Dust on a polished fibre tip ruins the link, so the tip travels covered. The ferrule to be covered is 2.5 mm in diameter and projects 4.0 from the plug's nose. It stands in a recess 4.5 wide and 3.5 deep, so 7.5 of it is exposed. Its slanted end face reaches about 0.1 further at its high edge and must not be touched. The cover has to stay on in a bag and come off with two fingers, without tools, again and again. It needs no seal against water. One goes with every cord, 500,000 a year.

Friction on the ferrule is enough to hold it, so this is one soft moulding in white TPE, a closed tube with no separate grip.

The bore is 2.25 at its floor and opens with 0.5° of draft to 2.40 near the mouth, so with the cap home it grips the 2.5 ferrule by 0.10 near the mouth and by 0.21 just behind the ferrule's coned tip. A flared mouth of 2.60 leads it on. The bore is 8.7 deep. When the rim meets the recess floor, 1.2 is left in front of the ferrule, or about 1.1 at the high edge of the slant. A soft tube needs that room: with a modulus of about 10 MPa and a wall section of 7 mm², a push of 5 N can shorten the 7.5 between rim and tip by 5 / (7 × 10) × 7.5 = 0.5, which leaves 0.6 at the high edge. With a tube and bore 1 mm shorter, only 0.1 would be left there before the push, and the floor would land on the slant with 0.4 to spare the wrong way. So the cap is 9.7 long.

The tube is 3.7 across at its mouth and fits the 4.5 recess with room for the stretch. With the cap home, 6.2 mm of it stands out of the recess for the fingers. Its last 1.8 mm is a 4.0 head with a rounded end, and the mould parts under that head.

The part in CadQuery (millimetres):

```python
"""FC cap. Its closed end is at z = 0, and its mouth faces +z, toward the plug."""

from math import radians, tan
import cadquery as cq

EDGE, LEAD = 0.2, 0.3  # the mouth's flare, and the rounding of the closed end
DRAFT = 0.5  # degrees on core pins
FC_CAP_D, FC_CAP_L, FC_CAP_HEAD_D, FC_CAP_HEAD_L = 3.7, 9.7, 4, 1.8  # long enough to clear the slant when a push shortens the tube
FC_CAP_BORE, FC_CAP_FLOOR = 2.25, 1


def section(*corners):
    """Half section of a round piece, from (diameter, z) corners."""
    return cq.Workplane("XZ").polyline([(d / 2, z) for d, z in corners]).close()


def full(*contour):
    """Half section from the axis out to a contour."""
    return section((0, contour[0][1]), *contour, (0, contour[-1][1]))


d = FC_CAP_D
length = FC_CAP_L
head_d = FC_CAP_HEAD_D
head_l = FC_CAP_HEAD_L
bore = FC_CAP_BORE
floor = FC_CAP_FLOOR

taper = 2 * (length - floor) * tan(radians(DRAFT))
part = (
    full((head_d, 0), (head_d, head_l), (d + taper, head_l), (d, length))
    .revolve(360, (0, 0, 0), (0, 1, 0))
    .faces("<Z")
    .edges()
    .fillet(LEAD)
)
cavity = full(
    (bore, floor), (bore + taper, length - EDGE), (bore + taper + EDGE, length)
).revolve(360, (0, 0, 0), (0, 1, 0))

result = part.cut(cavity)
```
